All lens cells of an objective stand on each other in one barrel, and this part clamps them from the rear. It is first set snug, while one cell is pushed sideways to centre it, then tightened for good. Nothing fitted later may disturb it.

Zero is the top of the last spacer, a ring of 13.0 mm bore and 14.97 mm outside. The barrel has an internal thread, 16 x 0.5 mm, from 0.6 mm below zero to 6.7 mm above. A rear stop is screwed into the same thread afterwards and reaches down to 3.5 mm. Tools can only reach it from the rear.

Light for the edge of the image runs up to 4.1 mm from the axis here, and stray reflections harm the picture. The part carries only the clamping force. Dry, 10 to 40 C. Yearly need: 2,000.

To hold the adjustment, the clamp must be independent of the rear stop. A threaded ring 3.0 mm high does that: it ends 0.5 mm short of the stop, and the 0.5 mm pitch gives it six turns of length, less the lead chamfers.

Clamping face and thread are turned in one chucking from C360 brass. The face is then square to the thread and presses evenly round the spacer; a tilted face would push the cells to one side as it is tightened.

The bore is 10.0 mm. Light reaches 4.1 mm from the axis, so 0.9 mm stays free all round. Blackening keeps the ring from reflecting it.

Two holes for a pin spanner, 1.2 mm wide on a 12.8 mm circle, leave 0.8 mm of wall to the bore. At 1.2 mm deep they are blind, so the clamping face stays whole. Chamfers of 0.35 mm help the fine thread to start.

The model, in CadQuery:

```python
"""Stack nut."""

import cadquery as cq

LEAD = 0.35             # chamfer at a thread's start
REAR_THREAD = 16.0
NUT_H, NUT_BORE = 3.0, 10.0
SPANNER_D = 1.2
SPANNER_H = 1.2
NUT_PCD = 12.8

ring = (
    cq.Workplane("XY")
    .circle(REAR_THREAD / 2)
    .extrude(NUT_H)
    .edges("%CIRCLE")
    .chamfer(LEAD)
    .cut(cq.Workplane("XY").circle(NUT_BORE / 2).extrude(NUT_H))
)

ring = (
    ring.copyWorkplane(cq.Workplane("XY", origin=(0, 0, NUT_H)))
    .polarArray(NUT_PCD / 2, 0, 360, 2)
    .hole(SPANNER_D, SPANNER_H)
)

result = ring
```
